Turning part of a small caster; it holds the wheel behind the swivel axis.
- Datum: the swivel axis and the plane of the ball centres; heights are downward.
- Sixteen 3 mm balls run on top of the fork at radius 9. The fixed plate above them comes down to 0.4 near the axis.
- Pivot pin 6 diameter. A retaining cup, 13.5 across, lies below with its top at 2.2.
- Wheel: 25 diameter and 13 wide, hub 15 long, axis at 15.9 and 13 behind the swivel. Its axle is 4 diameter.
- Fixed studs 3 thick hang at radius 18.3, down to 3.2, with nuts down to 0.6. The fork swings inside the studs, all the way round.
- Load up to 8.5 N at the wheel.
- Indoor toy, must not rust; 40,000 a year.

One piece of 1 mm DC01 forms ball track, roof and both legs, so nothing has to be joined. It is blanked with the legs spread, drawn, trimmed, pierced and zinc plated.

The flat roof is at 0.9, which leaves 0.5 below the fixed plate. A groove of 1.6 radius pressed into it guides the 3 mm balls. The roof's underside is at 1.9, so the cup has 0.3 play.

The legs are 15.5 apart inside and give the wheel's hub 0.25 on each side. They narrow to rounded eyes of 3.8 radius with 4.1 holes for the axle.

Away from the wheel the roof is round, at 12.5 radius, with a turned-down skirt that sweeps into the legs. The skirt stiffens the thin roof where the legs' load enters it. At stud height the fork stays inside a radius of about 15.5, clear of the studs. The pivot hole is 6.2.

The part in build123d (millimetres):

```python
"""Caster fork. z counts upward from the top of the fixed plate, so the ball centres lie at z = -2.8; the wheel trails toward -y."""

from math import cos, hypot, radians, tan
from build123d import *

SPACER_L = 12
WHEEL_D = 65
AXLE_Z = WHEEL_D / 2
BOX_H = 23.4
LOWER_Z = AXLE_Z + BOX_H / 2
CASTER_Z = LOWER_Z - SPACER_L
RUNNING_PLAY = 0.2
PLATE_L = 36.5
CASTER_T = 1
RACE_SLOPE = radians(30)
PRESS_R = 1.6
RACE_R = 9
BALL_D = 3
BALL_Z = -2.8
GROOVE_R = 1.6
FORK_Z, FORK_R, FORK_W, FORK_EDGE_R, FORK_BLEND_R, FORK_BROW, SKIRT_H = -3.7, 12.5, 17.5, 2, 3, 12.8, 3.5
LEG_SLOPES, SWEEP_R = (35, 17), 12
TRAIL, EYE_R, CASTER_LIFT = 13, 3.8, 1  # CASTER_LIFT is the wheel's height off the floor while the toy stands level
ROLLER_D = 25
ROLLER_Z = ROLLER_D / 2 + CASTER_LIFT - CASTER_Z
RIVET_HOLE_D = 4.1
KINGPIN_D = 6
SIDES = (1, -1)


def outline(corners, plane=Plane.XY):
    """A closed sketch through corners (x, y); a third number rounds that corner."""
    with BuildSketch(plane) as sketch:
        with BuildLine():
            Polyline([corner[:2] for corner in corners], close=True)
        make_face()
        for x, y, *radius in corners:
            if radius:
                fillet(sketch.vertices().sort_by_distance((x, y, 0))[0], radius[0])
    return sketch.sketch


def turned(corners):
    """A round body about z, from the corners (radius, z) of its section."""
    with BuildPart() as body:
        revolve(outline(corners, Plane.XZ), Axis.Z)
    return body.part


def other_face(corners, thickness):
    """The underside of a pressed section, whose upper face runs outward through corners."""
    points = [Vector(corner[:2]) for corner in corners]
    ways = [(b - a).normalized() for a, b in zip(points, points[1:])]
    moved = []
    for point, corner, before, after in zip(points, corners, [ways[0], *ways], [*ways, ways[-1]]):
        normal = Vector((before + after).Y, -(before + after).X)
        spot = point + normal * (thickness / (1 + before.dot(after)))
        change = thickness if before.cross(after).Z > 0 else -thickness
        moved.append((spot.X, spot.Y, *[radius + change for radius in corner[2:]]))
    return moved


VALLEY_Z = BALL_Z - BALL_D / 2 + GROOVE_R - GROOVE_R / cos(RACE_SLOPE)
VALLEY_W = (FORK_Z - VALLEY_Z) / tan(RACE_SLOPE)
FORK_FACE = [(0, FORK_Z), (RACE_R - VALLEY_W, FORK_Z, PRESS_R), (RACE_R, VALLEY_Z, GROOVE_R),
             (RACE_R + VALLEY_W, FORK_Z, PRESS_R), (PLATE_L, FORK_Z)]


def fork_form(inset):
    """The drawn form of the fork: its outside, or with the sheet's thickness as inset, its inside."""
    bottom = ROLLER_Z - 2 * EYE_R
    with BuildPart() as form:
        with BuildSketch(Plane.XY.offset(bottom)) as plan:
            with Locations(Rot(0, 0, -90)):
                Circle(FORK_R - inset)
            Rectangle(FORK_W - 2 * inset, 2 * TRAIL, align=(Align.CENTER, Align.MAX))
            fillet(plan.vertices().filter_by(lambda v: -FORK_R < v.Y < -1), FORK_BLEND_R + inset)
        extrude(amount=FORK_Z - inset - bottom)
        fillet(form.edges().group_by(Axis.Z)[-1].sort_by(Axis.Y)[1:], FORK_EDGE_R - inset)
        face = other_face(FORK_FACE, inset)
        add(turned([*face, (PLATE_L, 0), (0, 0)]), mode=Mode.SUBTRACT)
    return form.part


skirt, brow, sole = FORK_Z - SKIRT_H, FORK_Z - FORK_EDGE_R, ROLLER_Z - EYE_R
with BuildPart() as fork:
    add(fork_form(0))
    add(fork_form(CASTER_T), mode=Mode.SUBTRACT)
    # From the side, the skirt sweeps down into the legs
    heel, toe = (way * (EYE_R + 0.1) * tan(radians(45 - way * slope / 2)) - TRAIL for way, slope in zip(SIDES, LEG_SLOPES))
    side = [(FORK_R + 1, 0), (FORK_R + 1, skirt), (0, skirt, SWEEP_R), (heel, sole, EYE_R), (toe, sole, EYE_R),
            (-FORK_BROW, brow), (-FORK_BROW, 0)]
    extrude(outline(side, Plane.YZ), FORK_R + 1, both=True, mode=Mode.INTERSECT)
    # The brow is round between the legs
    with BuildSketch(Plane.XY.offset(FORK_Z)):
        Circle(hypot(FORK_BROW, FORK_W / 2 - FORK_EDGE_R))
        with Locations((0, -FORK_BROW)):
            Rectangle(FORK_W, FORK_W, align=(Align.CENTER, Align.MAX), mode=Mode.INTERSECT)
    extrude(amount=-CASTER_T)
    Hole((KINGPIN_D + RUNNING_PLAY) / 2)
    with BuildSketch(Plane.YZ):
        with Locations((-TRAIL, ROLLER_Z)):
            Circle(RIVET_HOLE_D / 2)
    extrude(amount=FORK_R, both=True, mode=Mode.SUBTRACT)

result = fork.part
```
